The front shell of an upright robot hangs on this part, which alone sets the shell's height. The shell's lower fixings are slotted.

Datum: the robot's centre line at the height of the fixings; x across, y rearward, in mm.

- Two frame posts, 20 wide, centred at x ±60, present flat front faces at y 0, each with an M4 thread at its middle.
- Two bosses of the shell end at y −5, at x ±126, cored for 3.5 mm tapping screws that come from behind.
- The shell's side wall leaves at least 7 mm beyond the boss axes.
- A hand pushes the shell with 30 N at one boss. It may move by 0.3 mm at most, because narrow seams lie close by.

1,500 a year.

Posts and bosses face each other across 5 mm, so a flat bar of that thickness fills the gap and both joints bear flat. I take 6063-T6 bar, 20 x 5 mm, sawn to 264 mm and drilled in a jig. There is nothing to bend or mill.

From the post's edge to the boss the bar overhangs 56 mm. With 30 N at its end it moves 30 × 56³ / (3 × 69,000 × 208) = 0.12 mm, under the 0.3 mm allowed. The stress is 30 × 56 / 83 = 20 N/mm².

The holes at x ±60 are 4.2 mm, close on the M4 screws, because their play adds to the shell's play in height. Those at x ±126 are 3.9 mm for the tapping screws. The ends stop 6 mm past the outer holes, clear of the shell's wall.

The part in CadQuery (millimetres):

```python
"""Chest rail. Lies across the front posts. The front shell hangs on its ends, close to the shoulders and the neck, which it must meet.

The origin lies on the floor, on the robot's centre line: the brief's datum is at y = -105, z = 560 here.
"""

import cadquery as cq

CHEST_BOSS = (126, 560, -110)
FRAME_PASS_D = 3.9
POST = 20
POST_X = 60
POST_Y = (-95, 70)
RAIL, RAIL_HOLE = (2 * CHEST_BOSS[0] + 12, POST_Y[0] - POST / 2 - CHEST_BOSS[2], 20), 4.2  # length, thickness, height; a close hole for M4


x, z, y = CHEST_BOSS
rail = (
    cq.Workplane("XZ", origin=(0, y, z))
    .rect(RAIL[0], RAIL[2])
    .pushPoints([(POST_X, 0), (-POST_X, 0)])
    .circle(RAIL_HOLE / 2)
    .pushPoints([(x, 0), (-x, 0)])
    .circle(FRAME_PASS_D / 2)
    .extrude(-RAIL[1])
)

result = rail
```
